Seven in-line connectors join the two halves of a robot arm's harness. They sit over an open window in the upper arm, under a cover, and a fitter must be able to unplug each with one hand.

- Sockets: 7 mm wide, 10 high and 18 long, side by side at a pitch of 8.2 mm. The middle 10 mm of each is waisted to 6 mm wide.
- The window is 63 mm wide. Beside it the arm has a milled face with two M3 threads, 7 mm deep, 73 mm apart, centred on the row.
- The cover's inside lies 18 mm above this face.
- Sockets go in and come out by hand, without tools.
- Unplugging pulls along a socket with up to 40 N.
- Closed room, 0 to 45 °C outside; vibration from a moving arm.
- Yearly need: 300.

The sockets' waists invite a comb with springy fingers. At 300 a year a mould does not pay, so the rack is printed from PA12 powder. It is built lying on its side, so that the fingers bend within the layers and not across them.

A floor 2.5 mm thick bridges the window, with 3.4 mm holes at ±36.5 mm. Eight fingers stand on it at the 8.2 mm pitch. Each is 1.8 mm thick, which leaves 0.2 mm on each side of a 6 mm waist. The barbs overlap the waist by 0.4 mm a side. Bending a finger that far at the barb's edge, 11.2 mm above the floor, strains it by 1.5 × 1.8 × 0.4 / 11.2² = 0.9%, which PA12 bears many times.

The sockets go in and come out by hand. Barbs with flat undersides would hold a socket until both fingers were prised 0.4 mm aside, so each underside slopes, from the finger's face 12.7 mm above the arm's face to the barb's edge at 13.7 mm. A finger bent by 0.4 mm at that edge pushes back with about 7 N. The slope moves it 0.6 mm aside for each millimetre of lift, so with a friction of 0.3 a socket lifts out at 2 × 7 × (0.6 + 0.3) / (1 - 0.6 × 0.3), or some 15 N.

The fingers are 9.4 mm wide in a waist 10 mm long, so the socket's shoulders take the pull: 40 N over 2 × 0.3 × 10 mm² is 7 MPa. The tips end 15.2 mm above the arm's face, under the cover.

The model, in build123d:

```python
"""Plug rack. Bridges the far window of the upper arm; the in-line sockets snap between its fingers by their waists."""

from build123d import *

PLUG = (7, 10, 16)
CLEAR = {2.5: 2.9, 3: 3.4, 4: 4.5, 5: 5.5}  # ISO 273
INLINE_PITCH = 8.2
INLINE_COUNT = 7
INLINE_WAIST = (6, 10)
RACK_FLOOR, RACK_SCREWS, RACK_BARB = 2.5, [(36.5, 0), (-36.5, 0)], 0.4

half, top, wide = (INLINE_PITCH - INLINE_WAIST[0]) / 2 - 0.2, RACK_FLOOR + PLUG[1] + 0.2, INLINE_WAIST[1] - 0.6
barb = half + 0.2 + RACK_BARB  # its underside slopes, so that a socket comes out by hand
with BuildPart() as p:
    with BuildSketch():
        SlotCenterToCenter(2 * RACK_SCREWS[0][0], wide - 1.4)
        Rectangle(INLINE_COUNT * INLINE_PITCH + 4, wide)
        with Locations(*RACK_SCREWS):
            Circle(CLEAR[3] / 2, mode=Mode.SUBTRACT)
    extrude(amount=RACK_FLOOR)
    with BuildSketch(Plane.XZ):
        with GridLocations(INLINE_PITCH, 0, INLINE_COUNT + 1, 1):
            Polygon((-half, 0), (half, 0), (half, top), (barb, top + 1), (0.5, top + 2.5), (-0.5, top + 2.5), (-barb, top + 1), (-half, top), align=None)
    extrude(amount=wide / 2, both=True)

result = p.part
```
